In the hip and knee drives of a humanoid robot, a hollow shaft joins the motor's magnet ring to the sun gear while a cable tube stands still or turns slowly inside it. From the front bearing's rear face, with plus toward the gears, the neighbours are: ball bearings of 17 mm bore and 4 mm width at 0 to +4 and -13 to -17 mm; a magnet ring of 27 mm bore from -0.5 to -13.5; a sun gear with a 15 mm bore and two flats 13.8 mm apart from +6.1 to +12.05; and an encoder disc of 15 mm bore from -19.3 to -20.6. The tube is 10.96 mm outside and widens behind -21.1. Magnets, disc and sun are bonded on, and the bearings are pressed. The shaft runs at up to 4,800 rpm and passes 4.45 N m at peak; 200 are made a year.

Everything sits between a given tube and given bearing bores, so the wall is thin and the shaft is steel, 42CrMo4. A 12 mm bore leaves 0.52 mm around the cable tube.

The diameters fall from the middle to both ends, so every neighbour slides on from its own side: 26.96 mm for the magnets, 17.01 mm for the bearings and 14.96 mm for sun and disc. The bearing seats are 0.01 mm oversize for a light press. Short 19 mm steps stop the inner rings and keep the wide collar away from the outer ones.

Two milled flats, 13.76 mm apart, turn the sun. They leave 0.88 mm of wall. There the peak torque gives only about 4,450 / (2 × 138 × 0.88) = 18 MPa of shear; the flats' edges see about 130 MPa of pressure even if the adhesive carries nothing.

The shaft is turned and drilled from bar, 32.65 mm long, with lead-in chamfers where parts go on.

The model, in build123d:

```python
"""Large rotor shaft. z = 0 is the drive's output face; the front bearing's rear face lies at z = -30.5, and +z points toward the gears."""

from collections import namedtuple
from functools import cache
from build123d import *

BOND = 0.04
LEAD = 0.3
RACE_FIT = 0.01
Motor = namedtuple("Motor", "d gap rotor stack heads rated peak rpm")
Gears = namedtuple("Gears", "name module sun first second planets d sleeve")  # sun, first and second are numbers of teeth
Rotor = namedtuple("Rotor", "name bearing ball tip flats disc track wave")  # its bearings; both ends of its shaft, and across the flats that turn the sun; its nonius disc, the radius of its sensor, and its wave washer's thickness
Dowels = namedtuple("Dowels", "name d length foot angles play")  # of an output; play is in the limb's bracket
Drive = namedtuple("Drive", "name frame flange d length pilot circle bolt spigot out_circle out_bolt dowels cap_bolt bore roller rotor motor gears")
MEDIUM = Drive("Medium", "Medium", "Medium", 78, 60, 63, 72, 4, 19, 28, 4, Dowels("Large", 4, 12, -7.5, (180,), 0.05), 2.5, 10, (35, 60, 10),
               Rotor("Large", 6703, (17, 23, 4), 15, 13.8, 30, 11.24, 0.3), Motor(63, 41, 27, 14, 3.6, 0.96, 3, 4100), Gears("Medium", 0.7, 28, 20, 16, 6, 63, 55))
LARGE = Drive("Large", "Large", "Large", 88, 59, 70, 80, 4, 24, 38, 5, MEDIUM.dowels, 2.5, 10, (50, 66, 8),
              MEDIUM.rotor, Motor(72, 48, 27, 14, 3.6, 1.45, 4.45, 4800), Gears("Large", 0.8, 25, 23, 19, 4, 71, 61))
LIP = -2.5
WEB = 1.5
SUN_GAP = 0.5
SHIELD_H = 9.1
BOARD_T = 1.2
CAP_H = 4.3
WAVE_FITTED = 1
DISC_T = 1.3
DISC_GAP = 1.3
BOARD_BACK = 5.4
CUT = Mode.SUBTRACT


def box(u0, u1, v0, v1, r=0):
    with BuildSketch() as sketch:
        with Locations(((u0 + u1) / 2, (v0 + v1) / 2)):
            RectangleRounded(abs(u1 - u0), abs(v1 - v0), r) if r else Rectangle(abs(u1 - u0), abs(v1 - v0))
    return sketch.sketch


def prism(axis, lo, hi, sketch):
    """A sketch drawn in (y, z), (x, z) or (x, y), extruded along X, Y or Z."""
    plane = {"X": Plane.YZ.offset(lo), "Y": Plane.XZ.offset(-hi), "Z": Plane.XY.offset(lo)}[axis]
    with BuildPart() as part:
        extrude(plane * sketch, hi - lo, dir=plane.z_dir)
    return part.part


def pad(axis, lo, hi, sketch, mode=Mode.ADD):
    add(prism(axis, lo, hi, sketch), mode=mode)


def pocket(axis, lo, hi, sketch):
    pad(axis, lo, hi, sketch, CUT)


@cache
def turned(*corners):
    """A profile of (diameter, z) corners revolved about z; a third number chamfers that corner."""
    points = []
    for before, c, after in zip(corners[-1:] + corners[:-1], corners, corners[1:] + corners[:1]):
        here = Vector(c[0] / 2, c[1])
        points += [here + (Vector(o[0] / 2, o[1]) - here).normalized() * c[2] for o in (before, after)] if len(c) > 2 else [here]
    with BuildPart() as part:
        with BuildSketch(Plane.XZ):
            Polygon(*[(p.X, p.Y) for p in points], align=None)
        revolve(axis=Axis.Z)
    return part.part


def levels(drive):
    """Stations along a drive: the back of its output bearing and of its gears, both faces of the stator, the board's front, the cap's seat."""
    back = BOARD_BACK + SHIELD_H - drive.length
    front = back + drive.motor.stack
    return LIP - drive.roller[2], front + drive.motor.heads + 2, front, back, back - SHIELD_H + BOARD_T, CAP_H - drive.length


def split_z(drive):
    """Between the two steps of the planets."""
    bearing, gears, *_ = levels(drive)
    return (bearing - WEB + gears) / 2


drive = LARGE

_, gears, front, back, board, _ = levels(drive)
rotor, bore, collar = drive.rotor, drive.bore + 2, drive.motor.rotor - BOND
seat_d, end_d, step = rotor.ball[0] + RACE_FIT, rotor.tip - BOND, rotor.ball[0] + 2
tip, shoulder, rear, tail = split_z(drive), gears + SUN_GAP, back + WAVE_FITTED, board + DISC_GAP
with BuildPart() as part:
    add(turned((bore, tip), (end_d, tip, LEAD), (end_d, shoulder), (seat_d, shoulder, LEAD), (seat_d, front), (step, front), (step, front - 0.5), (collar, front - 0.5, LEAD),
               (collar, rear + 0.5, LEAD), (step, rear + 0.5), (step, rear), (seat_d, rear), (seat_d, tail + DISC_T, LEAD), (end_d, tail + DISC_T), (end_d, tail, LEAD), (bore, tail)))
    for s in (1, -1):
        pocket("Z", shoulder, tip, box(s * (rotor.flats - BOND) / 2, s * end_d, -end_d, end_d))

result = part.part
```
